Wanted: the upright skin round the rear end of a low vehicle, 500 mm wide. Measure outward from the chassis's last cross wall, sideways from the centre line, and up from the floor.

The skin's end face stands at 128.5, and its sides meet the chassis's side walls with a 1 mm gap. Keep at least 15 free under it. A top sheet is joined inside its upper edge: level at 226 as far as 18.5 out, then falling at 16°.

The end face carries four M18 sensors at height 130, ±62 and ±125 sideways, with 24 mm nuts inside. It also takes a charge socket and a sounder, both for 22.3 mm holes with 28 mm nuts. A contact bumper, 406 wide, bolts on at height 35 with M5 studs at 0 and ±135, and its 7 mm cable sleeve passes at 30 to the right, seen from behind the vehicle. People brush past the corners, and knocks must be repairable on site.

Knocks decide the material: 1.5 mm DC01 can be beaten out and repainted. It is one laser-cut strip, rolled at both corners, so no weld runs down the outside.

The corners have a 100 mm outside radius, which leaves no edge to catch people and a flat 300 mm wide between them. Every hole lies on that flat: the outer sensors' nuts end about 139 mm from the middle, and the outer bumper studs sit at 135.

The sensor holes are 18.3 mm. Socket and sounder share the centre line at heights 165 and 130; 35 mm apart, their 28 mm nuts clear each other. The stud holes are 5.5 mm and the sleeve's hole is 7.5.

The lower edge is 20 mm above the floor. The upper edge is cut to the 16° slope in the flat blank, so the top sheet fits inside, flush, for welding and grinding. The free edges are broken 0.3 mm.

CAD program (CadQuery, mm):

```python
"""Tail wall. x points outward from the vehicle's middle, with the last cross wall's outer face at x = 271.5; y is to the right, seen from behind, and z up from the floor."""

import math
import cadquery as cq

LENGTH = 800
WIDTH = 500
CLEARANCE = 20  # under the walls
SHOULDER = 226  # top of side walls and shells
END = 271.5  # outer faces of the end bulkheads
SEAM = 1  # between a shell and the side walls
SKIN = 1.5
EDGE_BREAK = 0.3  # on the cut edges that a hand meets, brushed on after the laser
TIP, SIDE = LENGTH / 2, WIDTH / 2
RIGHT_LEFT = (-1, 1)
CLEAR = {3: 3.4, 4: 4.5, 5: 5.5, 6: 6.6, 8: 9}  # ISO 273 clearance holes
CORNER_R = 100
BROW_X = 290
TAIL_SLOPE = 16
SENSOR_Y = 62
CORNER_SENSOR_Y = 125
SENSOR_Z = 130
SENSOR_D = 18
CHARGE_AT, SOUNDER_AT = (0, 165), (0, SENSOR_Z)  # in the tail's wall
BARREL_HOLE = 22.3
BUMPER_Z = 35
RAIL_STUD_Y = (-135, 0, 135)
SLEEVE_Y = 30
SLEEVE_D = 7


def sin(degrees):
    return math.sin(math.radians(degrees))


def cos(degrees):
    return math.cos(math.radians(degrees))


def slope_plane(slope):
    """The top of a shell, with x down the slope."""
    return cq.Plane((BROW_X, 0, SHOULDER), (cos(slope), 0, -sin(slope)), (sin(slope), 0, cos(slope)))


inner_r = CORNER_R - SKIN
room = (
    cq.Workplane("XY", origin=(0, 0, CLEARANCE))
    .moveTo(END + SEAM, -SIDE + SKIN)
    .lineTo(TIP - CORNER_R, -SIDE + SKIN)
    .tangentArcPoint((inner_r, inner_r))
    .lineTo(TIP - SKIN, SIDE - CORNER_R)
    .tangentArcPoint((-inner_r, inner_r))
    .lineTo(END + SEAM, SIDE - SKIN)
    .close()
    .extrude(SHOULDER - CLEARANCE)
    .cut(cq.Workplane(slope_plane(TAIL_SLOPE)).rect(LENGTH, LENGTH).extrude(SHOULDER))
)
upright = room.faces().filter(lambda f: abs(f.normalAt().z) < 0.01 and f.normalAt().x > -0.5).vals()

wall = cq.Workplane(obj=upright[0].thicken(SKIN))
for face in upright[1:]:
    wall = wall.union(cq.Workplane(obj=face.thicken(SKIN)))


def is_broken(edge):
    """Whether the edge is a long cut edge, away from the seam with the top."""
    if abs(edge.Length() - SKIN) < 0.01:
        return False
    at = edge.positionAt(0.5)
    if at.z < CLEARANCE + 1 or at.x < END + SEAM + 1:
        return True
    if abs(edge.tangentAt(0.5).z) > 0.99:  # where a flat runs into a corner
        return False
    return room.val().distance(cq.Vertex.makeVertex(*at.toTuple())) > SKIN / 2  # the top is welded in here


wall = wall.edges().filter(is_broken).chamfer(EDGE_BREAK)

holes = (
    cq.Workplane("YZ", origin=(TIP, 0, 0))
    .pushPoints([(s * y, SENSOR_Z) for s in RIGHT_LEFT for y in (SENSOR_Y, CORNER_SENSOR_Y)])
    .circle(SENSOR_D / 2 + 0.15)
    .pushPoints([CHARGE_AT, SOUNDER_AT])
    .circle(BARREL_HOLE / 2)
    .pushPoints([(y, BUMPER_Z) for y in RAIL_STUD_Y])
    .circle(CLEAR[5] / 2)
    .pushPoints([(SLEEVE_Y, BUMPER_Z)])
    .circle(SLEEVE_D / 2 + 0.25)
    .extrude(-SKIN)
)

result = wall.cut(holes)
```
